- Holds the two side frames of a small tower parallel at the back, where it is in full view. It should look like part of a gear.
- Datum: the tower's middle plane, and the closed ends of the frames' slots.
- Frames: 3 mm plates square to this part, inner faces 39.5 mm either side of the middle. Their slots are 3.2 mm high and run 9 to 12 mm rearward from the datum to an open edge.
- Room: a fixed rack stands 54.5 mm from the middle on one side, and a sliding rod 55.5 mm on the other.
- Load: a hand that lifts the model by it, about 6 N.
- Low mass is welcome. Indoor use.
- Three in each product, 15,000 a year.

At 6 N, stiffness and looks decide more than strength. The rib is a half ring of 3 mm plywood, routed.

Two slots, 5 mm deep and 3.2 mm wide, open at its front edge. They straddle the frames ahead of the frames' own slots, so each joint locks both ways and needs only glue.

Eleven ornamental teeth at 17° run round the outside, with a tip radius of 54 mm and a root radius of 48 mm. The rack at 54.5 mm sets that tip and leaves about half a millimetre.

A half ellipse is cut from the middle. It leaves a band about 19 to 22 mm wide and saves some 3 g a rib. Beside each slot, 5 mm of wood stays outside the frame and 10 mm inside.

The model, in FreeCAD:

```python
"""Rib. The origin is the centre of the toothed arc, on the middle plane and 5 mm rearward of the datum; y runs rearward."""

import math

import FreeCAD as App
import Part
from FreeCAD import Vector

PLY = 3  # calibrated sheet, sanded to 2.9 to 3.1
SLOT = 3.2
MOUTH_R = 0.8  # leads slots and tabs in
INSIDE_R = 1.2  # left by the cutter
RELIEF_D, RELIEF_IN = 2, 0.5  # drilled in the corners of slots and tabs
FRAME_X = 39.5
RIB_TIP, RIB_ROOT, RIB_FRONT, RIB_LAP = 54, 48, -10, -5


def polar(r, angle, about=(0, 0)):
    return (about[0] + r * math.cos(math.radians(angle)), about[1] + r * math.sin(math.radians(angle)))


def rounded(points):
    """The edges of an open run of lines; a third number is that corner's radius."""
    edges = []
    corners = [Vector(p[0], p[1], 0) for p in points]
    last = corners[0]
    for i in range(1, len(points)):
        at = corners[i]
        if len(points[i]) < 3:
            edges.append(Part.LineSegment(last, at).toShape())
            last = at
            continue
        radius = points[i][2]
        a = (corners[i - 1] - at).normalize()
        b = (corners[i + 1] - at).normalize()
        half = a.getAngle(b) / 2
        start = at + a * (radius / math.tan(half))
        end = at + b * (radius / math.tan(half))
        middle = at + (a + b).normalize() * (radius / math.sin(half) - radius)
        edges.append(Part.LineSegment(last, start).toShape())
        edges.append(Part.Arc(start, middle, end).toShape())
        last = end
    return edges


def cogs(tip, root, pitch, first, count, about=(0, 0), radius=2):
    """The corners of ornamental teeth, anticlockwise."""
    shape = ((root, -0.31, INSIDE_R), (tip, -0.16, radius), (tip, 0.16, radius), (root, 0.31, INSIDE_R))
    return [(*polar(r, first + (k + part) * pitch, about), corner) for k in range(count) for r, part, corner in shape]


def slot_y(x, y0, y1):
    """The corners of a slot open at y0, with its mouth led in."""
    x0, x1 = x + (PLY - SLOT) / 2, x + (PLY + SLOT) / 2
    return [(x0, y0, MOUTH_R), (x0, y1), (x1, y1), (x1, y0, MOUTH_R)]


def both(x):
    """Where the two sheets begin whose inner faces lie at +x and -x."""
    return (x, -x - PLY)


teeth, pitch = 11, 17
arch_x, arch_y = 29, 37
right, left = both(FRAME_X)

edges = rounded([
    (arch_x, RIB_FRONT),
    *slot_y(right, RIB_FRONT, RIB_LAP),
    (RIB_ROOT, RIB_FRONT, 2),
    *cogs(RIB_TIP, RIB_ROOT, pitch, 90 - pitch * (teeth - 1) / 2, teeth),
    (-RIB_ROOT, RIB_FRONT, 2),
    *slot_y(left, RIB_FRONT, RIB_LAP),
    (-arch_x, RIB_FRONT),
])

# Elliptical arch, in two halves that meet at the crown
arch = Part.Ellipse(Vector(0, RIB_FRONT + arch_y, 0), Vector(-arch_x, RIB_FRONT, 0), Vector(0, RIB_FRONT, 0))
edges.append(arch.toShape(0, math.pi / 2))
edges.append(arch.toShape(3 * math.pi / 2, 2 * math.pi))

rib = Part.Face(Part.Wire(edges)).extrude(Vector(0, 0, PLY))

# Reliefs in the slot corners, each with its seam towards the middle of the slot
reliefs = []
for x in both(FRAME_X):
    for side, turn in ((-1, 0), (1, 180)):
        at = Vector(x + PLY / 2 + side * (SLOT / 2 - RELIEF_IN), RIB_LAP - RELIEF_IN, 0)
        relief = Part.makeCylinder(RELIEF_D / 2, PLY, at)
        relief.rotate(at, Vector(0, 0, 1), turn)
        reliefs.append(relief)
rib = rib.cut(reliefs)

result = rib
Part.show(result)
```
